Body of a vertical belt axis with 100 mm travel. Its back (height 0) is screwed to a crosswise carriage; s runs up from the housing's middle, u across.

- Carriage: M5 threads at s −96 and 0, u ±15; 4 mm dowels at (−96, 43) and (0, 0).
- Rails: 12 mm wide, 225 mm long, u ±30, middle s −19.5, M3 every 25 mm, seat 8 mm up, against a straight edge. Blocks run 3 mm above the seat.
- Motor on the back at s 117.5: pilot 38.1 mm, M5 on a 47.14 mm square, flange 57 mm.
- Idler slide, 14 mm wide, reaches through at s −116 to −88. End stops: M6 at s −77.5 and 93.
- The moving slide has feet out to u ±44.5 and arms that pass 28 mm up. In an overrun its lower end reaches s −148.5.
- Belt pull 220 N.
- Pulley bracket on the floor: M4 at s 138.5, u ±14.
- Home sensor, seat 8 mm up: foot 12 mm wide from s 115.8 to 138.5, M3 at s 128 and 135, u 33. Its socket, 10 × 5.6 mm, sits 6 mm deep in the floor at s 119, and the plug, 8 × 4.5 mm, passes through there.
- Hood over the motor: M3 in both sides at s 103 and 128, 4 mm up.
- Caps close both ends: M4 at u ±42, 4 mm up.
- 300 a year.

Rails, motor, idler and stops all want one stiff floor, and the drive wants side walls. That is a channel, extruded in 6063-T6, then milled and anodised.

The floor is 8 mm thick, enough for M5 and M6 threads cut straight into it, so the motor needs no mount of its own. The 4 mm walls stand 94 mm apart inside, 2.5 mm clear of the slide's feet, and end 27 mm up, 1 mm below its arms.

Steps 1.5 mm high give the rails their edge and stay under the blocks. A cutter squares the corners that the die leaves round.

The length of 298 mm comes from both ends: the motor's flange reaches s 146, and the slide's overrun s −148.5. The screws to the carriage are countersunk into the floor. One dowel gets a round hole and the other a slot, which sets the axis upright without binding.

The part in build123d (millimetres):

```python
"""Z housing, lying on its back: x is s, y is u and z is the height above the back."""

from collections import namedtuple
from functools import cache
from build123d import *

UP = (0, 0, 1)
DOWN = (0, 0, -1)
RIGHT = (1, 0, 0)
FRONT = (0, -1, 0)
BACK = (0, 1, 0)
BOTH = (-1, 1)


def grid(xs, ys, zs):
    """Every point with one of the xs, ys and zs; a single number stands for itself."""
    xs, ys, zs = ((v,) if isinstance(v, (int, float)) else v for v in (xs, ys, zs))
    return [(x, y, z) for x in xs for y in ys for z in zs]


def pair(half, about=0):
    return (about - half, about + half)


def shifted(points, by, z):
    return [(x + by[0], y + by[1], z) for x, y, _ in points]


def row(count, pitch, about=0):
    return [about + (k - (count - 1) / 2) * pitch for k in range(count)]


PITCH = {3: 0.5, 4: 0.7, 5: 0.8, 6: 1.0, 8: 1.25, 12: 1.0}  # M12 is the fine thread of panel fittings
CLEARANCE = {3: 3.4, 4: 4.5, 5: 5.5, 6: 6.6, 8: 9.0}
COUNTERSINK = {3: 6.8, 4: 9.0, 5: 11.3}
DOWEL_D = 4
DOWEL_SLOT = (DOWEL_D + 2, DOWEL_D, DOWEL_D / 2)  # where two dowels set one metal piece on another, the second meets a slot
DECK_Z, DECK_T = 115, 8
WALL = 4
BRIDGE_TOP = 453
CHANNEL_HALF, CHANNEL_FLOOR, CHANNEL_RIM = 51, 8, 27
BEAM_Z = BRIDGE_TOP - CHANNEL_HALF
BEAM_FACE_Y = 193
Stage = namedtuple("Stage", "frame travel middle pose motor idler seat carriage clamp")
Y_CENTRE, HEAD_X, Z_BACK, Z_CENTRE = -12, -60, 146, 450
STAGES = {
    "y": Stage(Location(Plane((Y_CENTRE, 0, DECK_Z - DECK_T), BACK, UP)), 300, 5.5, -88, 235, -189.5, 14, 110, 20),
    "x": Stage(Location(Plane((0, BEAM_FACE_Y, BEAM_Z), RIGHT, FRONT)), 300, -20.5, HEAD_X, 204.5, -220, 8, 100, 15.5),
    "z": Stage(Location(Plane((HEAD_X, Z_BACK, Z_CENTRE), UP, FRONT)), 100, -19.5, -2.5, 117.5, -107.5, 8, 135, 27),
}
SY, SX, SZ = STAGES.values()
RAIL_U = pair(30)
RAIL_W = 12
RAIL_PITCH = 25
RAIL_SPARE = 125
SEAT_U, SHOULDER_H = (23, RAIL_U[1] + RAIL_W / 2), 1.5  # each rail's milled seat ends at a datum shoulder
MOTOR_BOLTS = pair(47.14 / 2)
MOTOR_PILOT = 38.1
PILOT_BORE = MOTOR_PILOT + 0.05
STEADY_Z = (28, 32)
STEADY_SCREWS = grid(21, pair(14), STEADY_Z[1])
IDLER_SLIDE_W = 14
IDLER_WINDOW, IDLER_WINDOW_S = (35, IDLER_SLIDE_W + 0.2, 3), 6
POST_FROM_IDLER = 30
POST_FROM_MOTOR = 24.5
SENSOR_U = 33
SENSOR_AHEAD = 21
SENSOR_SCREWS = (9, 16)
SENSOR_PAD, SENSOR_PORT = (29, 14, 3), (12, 7, 3)  # the port passes the lead's plug
EAR_U = 48
EAR_TOP = 47
X_EAR_SCREWS = grid(pair(15), pair(EAR_U), EAR_TOP)
X_EAR_DOWELS = [(-43, -EAR_U, EAR_TOP), (0, EAR_U, EAR_TOP)]
Y_LEDGE = 16.5
Z_HALF = 149
Z_CAP_SCREWS = grid(0, pair(42), CHANNEL_FLOOR / 2)
Z_HOOD_SCREW_S = (103, 128)


def facing(points, way, lift=0):
    """A place at each point, its z along way."""
    return [Location(Plane(Vector(p) + Vector(way) * lift, z_dir=way)) for p in points]


def turned(*outline):
    """A body of revolution about z, from its (radius, z) outline."""
    return Solid.revolve(Face(Wire.make_polygon([(r, 0, z) for r, z in outline])), 360, Axis.Z)


def sink(points, way, *outline):
    """Cuts a hole of this (radius, z) outline at each point of a face that looks along way."""
    with Locations(*facing(points, way)):
        add(turned((0, 0), *outline), mode=Mode.SUBTRACT)


def drilled(points, way, d, depth):
    sink(points, way, (d / 2, 0), (d / 2, -depth), (0, -depth))


def piloted(points, way, d, depth, pilot, further):
    end = depth + further
    sink(points, way, (d / 2, 0), (d / 2, -depth), (pilot / 2, -depth), (pilot / 2, -end), (0, -end - 0.3 * pilot))


def tapped(points, way, m, depth):
    """A blind thread, with the tap drill's hole under it."""
    piloted(points, way, m, depth, m - PITCH[m], 2.5 * PITCH[m])


def countersunk(points, way, m, depth):
    r, big = CLEARANCE[m] / 2, COUNTERSINK[m] / 2
    sink(points, way, (big, 0), (r, r - big), (r, -depth), (0, -depth))


def block(x, y, z, mode=Mode.ADD):
    """A box between the given (from, to) on each axis."""
    with Locations([tuple(sum(v) / 2 for v in (x, y, z))]):
        Box(*(abs(b - a) for a, b in (x, y, z)), mode=mode)


def window(points, plane, width, height, r, depth):
    """A rounded opening, cut inward from each point of a face that lies like plane."""
    with BuildSketch(*[Plane(p, plane.x_dir, plane.z_dir) for p in points]) as opening:
        if r >= min(width, height) / 2:
            SlotOverall(max(width, height), min(width, height), rotation=90 * (height > width))
        else:
            RectangleRounded(width, height, r)
    extrude(opening.sketch, -depth, mode=Mode.SUBTRACT)


def mirrored(half):
    """A whole outline from its right half."""
    return [*half, *[(-u, w) for u, w in reversed(half)]]


def die_section(outline, *voids, r=0.5):
    """An extrusion's section: an outline and its hollows, with the radii that a die needs."""
    with BuildSketch() as section:
        Polygon(*outline, align=None)
        fillet(section.vertices(), r)
        for corners in voids:
            with BuildSketch(mode=Mode.SUBTRACT) as void:
                Polygon(*corners, align=None)
                fillet(void.vertices(), 2)
    return section.sketch


def rail_screws(stage):
    return grid(row((stage.travel + RAIL_SPARE) // RAIL_PITCH, RAIL_PITCH, stage.middle), RAIL_U, stage.seat)


def rail_seats(stage):
    """From, to and height of the two strips that are milled for the rails; the last field is always 1."""
    return [(*sorted(side * u for u in SEAT_U), stage.seat, 1) for side in BOTH]


def post_spots(stage):
    return grid((stage.idler + POST_FROM_IDLER, stage.motor - POST_FROM_MOTOR), 0, CHANNEL_FLOOR)


def idler_window(stage):
    return (stage.idler + IDLER_WINDOW_S, 0, CHANNEL_FLOOR)


def sensor_spot(stage):
    return (stage.middle + (stage.travel + stage.carriage) / 2 + SENSOR_AHEAD, SENSOR_U, stage.seat)


def sensor_screws(stage):
    return grid([sensor_spot(stage)[0] + s for s in SENSOR_SCREWS], SENSOR_U, stage.seat)


def sensor_pad(stage):
    return (sensor_spot(stage)[0] + 8, SENSOR_U, stage.seat + Y_LEDGE - SY.seat)


def motor_screws(stage, z=CHANNEL_FLOOR):
    return grid([stage.motor + s for s in MOTOR_BOLTS], MOTOR_BOLTS, z)


def drive_seat(stage):
    """In an 8 mm floor: the motor's pilot, the idler slide's window, and threads for motor, pulley bracket and stop posts."""
    drilled([(stage.motor, 0, CHANNEL_FLOOR)], UP, PILOT_BORE, CHANNEL_FLOOR)
    window([idler_window(stage)], Plane.XY, *IDLER_WINDOW, CHANNEL_FLOOR)
    drilled(motor_screws(stage), UP, 5, CHANNEL_FLOOR)
    drilled(shifted(STEADY_SCREWS, (stage.motor, 0), CHANNEL_FLOOR), UP, 4, CHANNEL_FLOOR)
    drilled(post_spots(stage), UP, 6, CHANNEL_FLOOR)


def rail_seat(stage, ends, thick):
    """Square shoulders and threads for the rails; a pad, threads and a port for the home sensor."""
    for low, high, level, _ in rail_seats(stage):
        block(ends, (low, high), (level, level + SHOULDER_H), Mode.SUBTRACT)
    window([sensor_pad(stage)], Plane.XY, *SENSOR_PAD, sensor_pad(stage)[2] - stage.seat)
    drilled(rail_screws(stage) + sensor_screws(stage), UP, 3, thick)
    window([sensor_spot(stage)], Plane.XY, *SENSOR_PORT, thick)


def from_z_stage(points, z=CHANNEL_FLOOR):
    """Points of the X carriage, as they lie on the Z housing's floor."""
    return [(BEAM_Z - Z_CENTRE + u, -s, z) for s, u, _ in points]


CHANNEL_LIP = [(CHANNEL_HALF, CHANNEL_RIM), (CHANNEL_HALF - WALL, CHANNEL_RIM), (CHANNEL_HALF - WALL, CHANNEL_FLOOR + SHOULDER_H),
               (SEAT_U[1], CHANNEL_FLOOR + SHOULDER_H), (SEAT_U[1], CHANNEL_FLOOR)]


@cache
def make_z_housing():
    with BuildPart() as housing:
        extrude(Plane.YZ * die_section(mirrored([(CHANNEL_HALF, 0), *CHANNEL_LIP])), Z_HALF, both=True)
        drive_seat(SZ)
        rail_seat(SZ, pair(Z_HALF), CHANNEL_FLOOR)
        countersunk(from_z_stage(X_EAR_SCREWS), UP, 5, CHANNEL_FLOOR)
        drilled(from_z_stage(X_EAR_DOWELS[:1], 0), DOWN, DOWEL_D, CHANNEL_FLOOR + SHOULDER_H)
        window(from_z_stage(X_EAR_DOWELS[1:]), Plane.XY, *DOWEL_SLOT, CHANNEL_FLOOR)
        for side in BOTH:
            tapped([(side * Z_HALF, u, w) for _, u, w in Z_CAP_SCREWS], (side, 0, 0), 4, 10)
            tapped(grid(Z_HOOD_SCREW_S, side * CHANNEL_HALF, CHANNEL_FLOOR / 2), (0, side, 0), 3, 7.5)
    return housing.part


result = make_z_housing()
```
